- Job: in a calf milk feeder, a teat's hose is pushed onto this piece for washing, so that detergent returns to the mixing jar.
- Hose: 8 mm bore, 12 mm outside, soft, pushed on by hand from above every day.
- Heights from the jar's rim: a 3 mm stainless stay carries the piece, its underside 27 above the rim; its hole can be cut to suit. A deck 87 above the rim limits the room for the hose.
- The jar's mouth is 113 across; the piece stands 35 from its axis.
- Its lower end stays at least 20 above the rim.
- Detergent at up to 60 °C, milk residue.
- 1,600 a year.

A hose that goes on and off daily needs a smooth end that grips without a clamp. Tube of 9.525 outside stretches the 8 mm hose by 19 per cent, which holds it against the small pressure of an open return. The 0.9 wall leaves a bore of 7.7, close to the hose's own.

The length is 27. Starting 20 above the jar's rim, the tube passes the stay and stands 17 above it for the hose. It is welded to the stay, in a hole cut 0.1 wider than the tube, because a smooth tube would otherwise slide down when the hose is pushed on. About 40 remains under the deck for the hose to bend away, so a longer tube would make it harder to fit.

It is sawn square from 316 tube, which stands the detergent, and tumbled so that no burr cuts the hose. There is no barb, because a barb would fight the daily removal.

The model, in build123d:

```python
"""Rinse tube, upright; z = 0 is its lower end, 20 above the jar's rim."""

from build123d import *

PX, NX, PY, NY, PZ, NZ = (Vector(v) for v in ((1, 0, 0), (-1, 0, 0), (0, 1, 0), (0, -1, 0), (0, 0, 1), (0, 0, -1)))
CUT = Mode.SUBTRACT
SPOUT_D = 9.525
SPOUT_WALL = 0.9
RINSE_LENGTH = 27


def at(point, way=PZ, x=None):
    """The place whose z axis points along way."""
    return Location(Plane(origin=point, x_dir=x, z_dir=way))


def spots(way, *points):
    """Seats of fasteners: a point on the face under the head, and the way out of that face."""
    return [(Vector(p), way) for p in points]


def holes(seats, d, reach=10):
    with Locations(*(at(p, way) for p, way in seats)):
        Cylinder(d / 2, 2 * reach, mode=CUT)


def outline(points):
    """A polygon; a third number rounds that corner."""
    with BuildSketch() as sketch:
        Polygon(*(p[:2] for p in points), align=None)
        for p in points:
            if len(p) > 2 and p[2]:
                fillet(sketch.vertices().sort_by_distance((p[0], p[1], 0))[0], p[2])
    return sketch.sketch


def lathe(profile, mode=Mode.ADD):
    """Revolves a closed profile of (radius, z) about z."""
    revolve(Plane.XZ * outline(profile), Axis.Z, mode=mode)


def ring(inner, outer, z0, z1, mode=Mode.ADD):
    lathe([(inner, z0), (outer, z0), (outer, z1), (inner, z1)], mode)


d = SPOUT_D
wall = SPOUT_WALL
length = RINSE_LENGTH
cross = ()
hole = 0
way = PX

with BuildPart() as pipe:
    ring(d / 2 - wall, d / 2, 0, length)
    if cross:
        holes(spots(way, *((0, 0, z) for z in cross)), hole, d)

result = pipe.part
```
